This is the left floor and side wall of a pallet shuttle's chassis. Datum: centreline, mid-length, underside of the floor.

- End walls meet it 486 mm fore and aft. A lengthwise beam stands on it 280 mm out.
- A load strip rests on the wall, 200 mm up over ±375 mm, then slopes to 168 mm at ±444 mm. Beam and wall share 7.4 kN.
- Two 46 mm axles pass through the wall and are fitted from above. They move from ±340 mm along, 155 mm up, to ±344 mm, 110 mm up, bulging to ±345 mm between.
- Two sensors look out at -127 and 37 mm along, 84 mm up, each held by two M4 screws 26 mm apart.
- A belly cover, 250 mm wide, takes M5 screws 112 mm out, at ±294 and ±440 mm.
- Two electrical plates stand on rubber mounts, whose M4 studs screw into the floor 112 mm out, at ±316 and ±395 mm.
- A fork lifts the shuttle here, on 280 mm of flat width.
- Nothing beyond 437 mm out.
- 400 a year.

I make floor and wall from one 4 mm sheet of S235 with a single bend, so no weld runs along the lower outer edge. The wall's outside is 435 mm from the centreline. The floor runs in to 100 mm, and from the cover's edge at 125 mm out to the bend it gives the fork 302 mm of flat.

The wall's top follows the load strip, so the strip lies on it along its flat, except over the axles. Each axle gets a slot 56 mm wide, centred at 342 mm and open at the top, so that the axle drops in. It leaves at least 2 mm round the 46 mm axle.

The sensors look through upright 10 x 40 mm slots, and their screws are countersunk to keep the outside flush. The floor also has a pattern of 7 and 11 mm holes. At 400 a year laser and brake save a press tool. Cut edges, small screw holes excepted, are broken by 0.3 mm, and the pan is powder-coated with the chassis.

CAD program (CadQuery, mm):

```python
"""Left pan."""

import cadquery as cq

HALF_W, HALF_L, BODY_H = 435, 490, 168
SHELL = 4  # pans and end walls; sheet is bent at one thickness
INNER_W, INNER_L, FLANGE_Z = HALF_W - SHELL, HALF_L - SHELL, BODY_H - SHELL
FLOOR_EDGE = 100
STRIP_Z = 200
RAMP_TOP = 375
RAMP_FOOT = 444
STRIP_R = 8
WALL_SLOTS_Y, WALL_SLOT, WALL_SLOT_Z = (-383, -127, 37), (10, 40), 84
WALL_HOLES, WALL_SCREW = [(104, 70), (272, 70)], (-169, 62)
PAN_HOLE_ROW = [(203, -204 + 113 * k) for k in range(5)]
LEFT_PAN_HOLES = {  # diameter: places
    11: [(-386, -474), (-386, -426), (-409, -351), (-311, -474), (-311, -426), (-311, -402), (-270, -402), (-411, -193), (-353, -209),
         (-374, -160), (-353, -163), (-270, -254), (-270, -209), (-270, -163), (-415, 243), (-375, 207), (-163, -190), (-149, 388)],
    7: [(-239, -368), (-190, -368), (-163, -21), (-176, 22), (-165, 67), (-387, 270), (-290, 270), (-164, 238), (-415, 403), (-152, 445),
        (-290, 470), (-390, 470), *[(-x, y) for x, y in PAN_HOLE_ROW]]}
HIDDEN_X = 112  # fixings that the belly covers
BELLY_SCREWS = [(-HIDDEN_X, y) for y in (-440, -294, 294, 440)]
SENSOR_PITCH = 26
AXLE_SLOT_W = 56
AXLE_SLOT_Y = 342
AXLE_SLOT_Z = 112
MOUNTS = [(-HIDDEN_X, y) for y in (-395, -316, 316, 395)]
CLEAR = {4: 4.5, 6: 6.6}  # ISO 273
EDGE_BREAK = 0.3
SUNK_HEAD = 2.24  # ISO 10642, in diameters

FLOOR = cq.Workplane("XY", origin=(0, 0, SHELL))
LEFT_SIDE = cq.Workplane(cq.Plane(origin=(-HALF_W, 0, 0), xDir=(0, -1, 0), normal=(-1, 0, 0)))


def side_outline():
    """Side walls rise toward the middle, to carry the load strips."""
    half = [(INNER_L, -SHELL), (INNER_L, FLANGE_Z - SHELL), (INNER_L - SHELL, FLANGE_Z), (RAMP_FOOT, FLANGE_Z), (RAMP_FOOT, BODY_H),
            (RAMP_TOP, STRIP_Z)]
    return half + [(-y, z) for y, z in reversed(half)]


def on_rim(edge):
    """Edges around the sheet's two skins, without the bend lines and the edges across the thickness."""
    center = edge.Center()
    across = abs(center.z - SHELL / 2) < 1e-3 or abs(center.x + HALF_W - SHELL / 2) < 1e-3
    bend = edge.geomType() == "LINE" and edge.Length() > 2 * INNER_L - 1 and center.x < -FLOOR_EDGE - 1
    return not (across or bend)


# bent sheet
part = (
    cq.Workplane("XZ")
    .moveTo(-FLOOR_EDGE, 0)
    .lineTo(-HALF_W + 2 * SHELL, 0)
    .tangentArcPoint((-HALF_W, 2 * SHELL), relative=False)
    .lineTo(-HALF_W, STRIP_Z)
    .lineTo(-INNER_W, STRIP_Z)
    .lineTo(-INNER_W, 2 * SHELL)
    .tangentArcPoint((-INNER_W + SHELL, SHELL), relative=False)
    .lineTo(-FLOOR_EDGE, SHELL)
    .close()
    .extrude(INNER_L, both=True)
)
side = (
    cq.Workplane("YZ")
    .polyline(side_outline())
    .close()
    .extrude(HALF_W + SHELL, both=True)
    .edges("|X and >Z")
    .fillet(STRIP_R + 1)
)
part = part.intersect(side)

# wall openings
part = (
    part.copyWorkplane(LEFT_SIDE)
    .pushPoints([(s * AXLE_SLOT_Y, STRIP_Z + AXLE_SLOT_W / 2) for s in (1, -1)])
    .slot2D(2 * (STRIP_Z - AXLE_SLOT_Z) + 2 * AXLE_SLOT_W, AXLE_SLOT_W, 90)
    .cutBlind(-SHELL)
    .copyWorkplane(LEFT_SIDE)
    .pushPoints([(-y, WALL_SLOT_Z) for y in WALL_SLOTS_Y])
    .slot2D(max(WALL_SLOT), min(WALL_SLOT), 90)
    .cutBlind(-SHELL)
    .copyWorkplane(LEFT_SIDE)
    .pushPoints([(-y, z) for y, z in WALL_HOLES])
    .hole(7)
)

# floor holes
for d, places in LEFT_PAN_HOLES.items():
    part = part.copyWorkplane(FLOOR).pushPoints(places).hole(d)

part = part.edges().filter(on_rim).chamfer(EDGE_BREAK)

# screw holes keep sharp edges
part = (
    part.copyWorkplane(LEFT_SIDE)
    .pushPoints([(-WALL_SCREW[0], WALL_SCREW[1])])
    .hole(6)  # M6
    .copyWorkplane(FLOOR)
    .pushPoints(BELLY_SCREWS)
    .hole(CLEAR[6])
    .copyWorkplane(FLOOR)
    .pushPoints(MOUNTS)
    .hole(4)  # M4
    .copyWorkplane(LEFT_SIDE)
    .pushPoints([(-y + s * SENSOR_PITCH / 2, WALL_SLOT_Z) for y in WALL_SLOTS_Y[1:] for s in (1, -1)])
    .cskHole(CLEAR[4], SUNK_HEAD * 4, 90)
)

result = part
```
